- Upright wall in a slide stainer between the wet front and the electronics.
- Datum in mm: x rearward from the front, y left from the middle, z from the bench. Places on the wall are (y,z).
- Front face x 202, where tank and drawer stop, pushed with up to 30 N. Chassis floor z 36.
- End plates: outer faces y ±200, M3 threads at x 190, z 72 and 112.
- Shell: underside z 186, M3 screws at x 193, y ±175.
- Behind: board 260 × 54 at (0,123); pump deck screws (±162,170); blower bracket screws (163,112), (163,152).
- In front: three finger switches at y −70, −36, 77, z 170.5.
- Passing through: M6 hose elbows at y −132, −41, 50, z 170; 12 mm sensors at (0,72), (40,72), (186,140); cables at (−184,171), (−110,70).
- A blower behind sends air forward through the wall into a duct, 12 × 12 inside, centred at (143,107.5). Drops in it must not reach the blower.
- 1,000 a year.

Nearly everything in the middle of the machine is fixed to this wall, so it is one 2 mm sheet of 5052 aluminium. Laser cutting places all its holes in one set-up.

It stands on the chassis floor and is 392 mm wide. Between z 62 and 122 its sides turn forward over the end plates and are screwed to them, which keeps it upright when tank or drawer is pushed home. Two tabs, 16 mm wide, fold forward at the top to x 188 and take the shell's screws at z 186.

The air opening is 12 × 9 mm, not the duct's full 12 × 12. Its lower edge stands 3 mm above the duct's floor and forms a weir, so drops stay on the wet side.

What has to pass gets a close-fitting hole: 6.3 mm for the elbows, 12.3 for the sensors and 10 for the cable grommets. Board and switches stand on posts pressed into twelve 4.2 mm holes, so the wall needs no threads for them.

CAD program (CadQuery, mm):

```python
"""Middle panel."""

import cadquery as cq

WALL = 3
BAR_FRONT = 187
SHELL_SCREWS, SHELL_SEAT = [(193, 175), (193, -175)], 189
T, BASE = 2, 36  # sheet thickness and the top of the chassis
PLATE_IN, PLATE_OUT = 196, 200
PANEL_X = 202
SHELF = 117
PANEL_SCREWS = [(190, 72), (190, 112)]
DECK_SCREWS = [(-162, 170), (162, 170)]
BRACKET_SCREWS = [(163, 152), (163, 112)]
PANEL_GROMMETS, GROMMET_D = [(-184, 171), (-110, 70)], 10
CLINCH_HOLE, POST_D, CLEAR = {3: 4.2, 4: 5.4}, {3: 4.2, 4: 7.1}, {3: 3.4, 4: 4.5}
AXIS_Z = 140
INDEX_Y = 186
DUCT = 15
DUCT_Y = 143
DUCT_Z = SHELF - T - DUCT / 2
SWITCH_YS = (-70, -36, 77)
SWITCH_Z = 170.5
SWITCH_HOLES = [(5, 8.5), (-5, -8.5)]
SWITCH_SCREWS = [(y + dy, SWITCH_Z + dz) for y in SWITCH_YS for dy, dz in SWITCH_HOLES]
PUMP_YS = (-108, -17, 74)
TUBE_Z = 170
NIPPLE_Y = -24
BOARD_Z = 123
BOARD_HOLES = [(y, z) for y in (-125, 0, 125) for z in (-22, 8)]
BOARD_SCREWS = [(y, BOARD_Z + z) for y, z in BOARD_HOLES]
TANK_SENSOR_AT = (40, 72)
LEVEL_SENSOR_AT = (0, 72)
SENSOR_D = 12


def block(x, y, z):
    """A block that runs from x[0] to x[1], from y[0] to y[1] and from z[0] to z[1]."""
    size = (x[1] - x[0], y[1] - y[0], z[1] - z[0])
    return cq.Workplane("XY").box(*size, centered=False).translate((x[0], y[0], z[0]))


NIPPLES = [(y + NIPPLE_Y, TUBE_Z) for y in PUMP_YS]

back, side, top = PANEL_X + T, PLATE_OUT + T, SHELL_SEAT - WALL

# the sheet and its two side flanges, bent at an inside radius of one thickness
flanges = (
    block((183, back), (-side, side), (62, 122))
    .edges("|Z and >X").fillet(2 * T)
    .cut(block((183, PANEL_X), (-PLATE_OUT, PLATE_OUT), (62, 122)).edges("|Z and >X").fillet(T))
)
panel = (
    block((PANEL_X, back), (-PLATE_IN, PLATE_IN), (BASE, top - 6))
    .union(block((PANEL_X, back), (-160, 160), (BASE, top - 2)))
    .union(flanges)
)

# tabs under the shell screws
for x, y in SHELL_SCREWS:
    width = (y - 8, y + 8)
    tab = (
        block((BAR_FRONT + 1, back), width, (top - 10, top))
        .edges("|Y and >X and >Z").fillet(2 * T)
        .cut(
            block((BAR_FRONT + 1, PANEL_X), width, (top - 10, top - T))
            .edges("|Y and >X and >Z").fillet(T)
        )
    )
    panel = panel.union(tab)

roof = cq.Workplane("XY", origin=(0, 0, top))
flank = cq.Workplane("XZ", origin=(0, side, 0))
face = cq.Workplane("YZ", origin=(PANEL_X, 0, 0))

panel = (
    panel
    .copyWorkplane(roof).pushPoints(SHELL_SCREWS).circle(CLINCH_HOLE[3] / 2).cutBlind(-T)
    .copyWorkplane(flank).pushPoints(PANEL_SCREWS).circle(CLEAR[3] / 2).cutBlind(2 * side)
    .copyWorkplane(face).pushPoints(DECK_SCREWS + BRACKET_SCREWS).circle(CLEAR[3] / 2).cutBlind(T)
    .copyWorkplane(face).pushPoints(SWITCH_SCREWS + BOARD_SCREWS).circle(POST_D[3] / 2).cutBlind(T)
    .copyWorkplane(face).pushPoints(NIPPLES).circle(6.3 / 2).cutBlind(T)
    .copyWorkplane(face).pushPoints(PANEL_GROMMETS).circle(GROMMET_D / 2).cutBlind(T)
    .copyWorkplane(face).pushPoints([TANK_SENSOR_AT, LEVEL_SENSOR_AT, (INDEX_Y, AXIS_Z)])
    .circle((SENSOR_D + 0.3) / 2).cutBlind(T)
)
duct = block((PANEL_X, back), (DUCT_Y - 6, DUCT_Y + 6), (DUCT_Z - 3, DUCT_Z + 6))
panel = panel.cut(duct)  # its sill is a weir between duct and blower

result = panel
```
